Design the gear that drives the long hollow shaft of a robot's wrist-bending axis. A motor pinion turns it: 33 teeth, module 2, 20° pressure angle, 14 mm wide, each tooth thinned by 0.07 mm, 75 mm from the shaft's centre.

Lengths count rearward from the rear face of the shaft's ball bearing, a 6806. The pinion's teeth lie from 3 to 17. The shaft's seat is 30 mm, with a 5 × 5 × 10 key, and a circlip's groove starts at 17. A sleeve that turns at another speed surrounds the bearing and ends level with it at 0. The next gear starts at 22.

Torque peaks at 16 N m, at up to 3,300 rpm, both ways, in soft grease. The axis must position finely, so play counts. One per robot, 400 a year.

At 75 mm centres, a 33-tooth pinion of module 2 leaves 2 × 75 / 2 − 33 = 42 teeth. The gear is 88 mm over its tips and 14 wide, like the pinion.

The load is light: 16 N m at the 42 mm pitch radius is 380 N. Wear and play matter more, so it is 16MnCr5, turned, hobbed and case hardened. The bore is ground afterwards, and the flanks are honed true to it, with 0.07 mm taken off each tooth for a backlash of 0.14.

In front a hub 34 mm across and 3 long reaches the bearing. It bears on the inner ring only, and keeps the gear's body 3 mm off the sleeve that turns at another speed. With the teeth it makes 17 mm, so the circlip closes right behind.

The keyway is broached through the full length, 5 wide and 2.3 deep. It slits the hub's 2 mm wall, which is no harm, since the hub only spaces the gear. The disc is left solid; at half a kilogram a web would save little.

The part in CadQuery (millimetres):

```python
"""Bend gear. z runs rearward from the front of its teeth, which lies 3 behind the bearing's rear face."""

import math
import cadquery as cq

KEY = {30: (5, 3, 2.3)}  # by shaft: width, depth in shaft, in hub. Section of DIN 6885, smaller than it gives such shafts

BACKLASH = 0.07  # off each tooth, as honed
module, count, width = 2, 42, 14
pitch_d = module * count
tip_d = module * (count + 2)

TUBE_BEARING = (30, 42, 7)
GEAR_PLANES = -182, -160, -141  # the front faces of three gears on one axis, this one second, counted rearward from the elbow joint
TUBE_BEARING_X = -170


def flank(pressure=20):
    """One side of a hobbed tooth from root to tip, as (radius, angle from the tooth's middle): the root fillet, then the involute."""
    m, r, alpha = module, pitch_d / 2, math.radians(pressure)
    involute = lambda a: math.tan(a) - a
    half = lambda radius: (math.pi * m / 2 - BACKLASH) / (2 * r) + involute(alpha) - involute(math.acos(r * math.cos(alpha) / radius))
    corner = 0.3 * m
    deep = 1.25 * m - corner
    across = (math.pi * m / 2 - BACKLASH) / 2 + deep * math.tan(alpha) + corner / math.cos(alpha)
    root = []
    for k in range(6):
        normal = math.pi / 2 - k * (math.pi / 2 - alpha) / 5
        x, y = -deep / math.tan(normal) - corner * math.cos(normal), r - deep - corner * math.sin(normal)
        root.append((math.hypot(x, y), math.atan2(x, y) + (across + deep / math.tan(normal)) / r))
    low = max(root[-1][0], r * math.cos(alpha))
    return root + [(radius, half(radius)) for radius in (low + (r + 1.1 * m - low) * k / 5 for k in range(1, 6))]


def toothed(low, high):
    """A prism with the section of the teeth, a tooth on +x."""
    side, pitch = flank(), 2 * math.pi / count
    at = lambda radius, angle: (radius * math.cos(angle), radius * math.sin(angle))
    outline = cq.Workplane("XY", origin=(0, 0, low))
    for k in range(count):
        rise = [at(r, k * pitch - a) for r, a in side]
        fall = [at(r, k * pitch + a) for r, a in side[::-1]]
        outline = (
            outline.spline(rise)
            .threePointArc(at(side[-1][0], k * pitch), fall[0])
            .spline(fall)
            .lineTo(*at(side[0][0], (k + 1) * pitch - side[0][1]))
        )
    return outline.close().extrude(high - low)


bore = 30
hub_d = 34
hub = GEAR_PLANES[1] - TUBE_BEARING_X - TUBE_BEARING[2]
edge = 0.5

# the turned blank
blank = (
    cq.Workplane("XY")
    .circle(tip_d / 2)
    .extrude(width)
    .faces("<Z").edges().chamfer(edge)
    .union(cq.Workplane("XY").circle(hub_d / 2).extrude(-hub))
    .cut(cq.Workplane("XY", origin=(0, 0, -hub)).circle(bore / 2).extrude(hub + width))
    .faces("<Z or >Z").edges().chamfer(edge)
)

# a keyway on +x
key_width, _, key_depth = KEY[bore]
keyway = cq.Workplane("XY", origin=(0, 0, -hub)).box(
    bore / 2 + key_depth, key_width, hub + width, centered=(False, True, False)
)

result = blank.intersect(toothed(-hub - 1, width + 1)).cut(keyway)
```
